If a single-seat multicopter tips over, this crosspiece at the peak of its roll cage takes the first blow. Four sloping 25 mm tubes are welded to it, two at each of two nodes 100 mm left and right of its middle; they are notched to suit it. Between the nodes, a clamp 56 mm wide with a 25 mm bore holds an antenna at the centre. Take the craft's full weight, 2.4 kN, on the middle. The ends stay exposed to weather, above the pilot's head, and must not be sharp or let in water. Thirty are needed each year.

With the weight on its middle and the nodes taken as hinges, the tube bends by 2,400 × 200 / 4 = 120 N m. The clamp sets the outside at 25 mm. In 6061 with a 3 mm wall the section modulus is 1,022 mm³, so the middle sees 117 MPa, where the metal has kept its full yield of about 240. If the welded nodes hold the ends stiffly, they see about half of that, against 110 for welded metal. A harder fall is not covered by this sum.

I cut the tube 270 mm long, so it runs 35 mm past each node. That gives the sloping tubes a full round surface to be welded to, clear of the ends. The ends are sawn square and left open, and their 19 mm bore takes a standard rubber plug. Since the tube is not welded shut, it needs no vent, and no hole weakens it.

CAD program (FreeCAD, mm):

```python
"""Cage top tube. It lies along x from its left end at x = 0, so its middle is at x = 135."""

import FreeCAD as App
import Part
from FreeCAD import Vector

TUBE_D, RAIL_WALL = 25, 3
CAGE_HALF = 135
X = Vector(1, 0, 0)

length = 2 * CAGE_HALF
outside = Part.makeCylinder(TUBE_D / 2, length, Vector(0, 0, 0), X)
inside = Part.makeCylinder(TUBE_D / 2 - RAIL_WALL, length, Vector(0, 0, 0), X)
tube = outside.cut(inside)

result = tube
Part.show(result)
```
